We need the outer wall of a hollow column, 24 a year, the same for left and right. The column carries one bearing head of a test turntable: about 5 kN down and up to 600 N m of brake torque. It should be stiff rather than light.

Datum: middle of the wall's lower edge, seen from outside.

- The wall closes a column 330 wide and 156 deep and stands 665 high between foot plate and top plate. Two steel end walls meet its inner face at the sides.
- A connector panel sits with its middle 100 up, held by M5 screws on a 152 x 112 rectangle. Two connectors, 64 apart, reach 4 mm behind it, and hands must get in there to fit an earth lug.
- Earth screw: M5, 185 up.
- Two stacks of spare weights, 31 kg and 76 thick each, hang on M8 screws at x -60, heights 212 and 375, 459 and 622.

Painted, indoors, but with bare metal under the earth lug, which sits on the inner face.

The wall works as one side of a welded box, so I choose weldable S235 plate, laser cut to 330 x 665.

Stress says little about thickness: a box of 330 x 156 with such walls has some 7,700 mm² of section at the panel's opening, and 5 kN makes 0.7 MPa. Stiffness and threads decide. At 9.53 mm the plate takes every screw directly, with 1.9 diameters of thread for M5 and 1.2 for M8. Only the earth lug needs a nut inside the column. A stack of weights pulls little: 300 N at 38 mm over screws 163 apart is 70 N.

The window behind the panel is 130 x 90 with 10 mm corners. It passes the connectors and a hand, lies inside the panel's screws, and leaves 100 mm of plate on each side to carry load past it. All threads go right through, so they are simple to tap and clean after painting. On the inner face a 25 mm circle round the earth screw's hole is masked, so that the lug sits on bare metal.

The model, in OpenSCAD:

```openscad
// Outer wall. y is up from its lower edge, and the inner face lies at z = 0.
// DECK_TOP, COLUMN_TOP and the sizes in _Z are heights above the floor; the lower edge is at WALL_Z.

$fn = 96;

DECK_TOP = 217;
PLATE_T = 9.53;
PAD_T = 35;
COLUMN_W = 330;
COLUMN_TOP = 972;
SOLE_T = 33;
CAP_PLATE_T = 22;
PANEL_Z = 385;
PANEL_WINDOW = [130, 90];
PANEL_SCREWS = [152, 112];
EARTH_Y = 85;  // earth stud, above the panel's middle
PARK_X = -60;
PARK_Z = [602, 849];
SOLE_Z = DECK_TOP + PAD_T;
WALL_Z = SOLE_Z + SOLE_T;
WALL_H = COLUMN_TOP - CAP_PLATE_T - WALL_Z;
TRIM_OUTER = 105;
TRIM_INNER = 58;

// Like holes through the wall. Threads are drawn at the major diameter.
module holes(spots, d) {
    for (p = spots) translate(p) circle(d = d);
}

function corners(size, x = 0, y = 0) =
    [for (c = [[-1, -1], [1, -1], [1, 1], [-1, 1]])
        [x + c[0] * size[0] / 2, y + c[1] * size[1] / 2]];

module column_wall(width) {
    translate([-width / 2, 0]) square([width, WALL_H]);
}

module rounded_rectangle(size, r) {
    offset(r = r) square([size[0] - 2 * r, size[1] - 2 * r], center = true);
}

LOAD_PLATE_SCREWS = [[TRIM_INNER, 0], [-TRIM_OUTER, 0]];

linear_extrude(height = PLATE_T)
difference() {
    column_wall(COLUMN_W);
    translate([0, PANEL_Z - WALL_Z]) rounded_rectangle(PANEL_WINDOW, 10);
    holes(corners(PANEL_SCREWS, y = PANEL_Z - WALL_Z), 5);
    holes([[0, PANEL_Z + EARTH_Y - WALL_Z]], 5);
    holes([for (z = PARK_Z, s = LOAD_PLATE_SCREWS) [PARK_X, z + s[0] - WALL_Z]], 8);
}
```
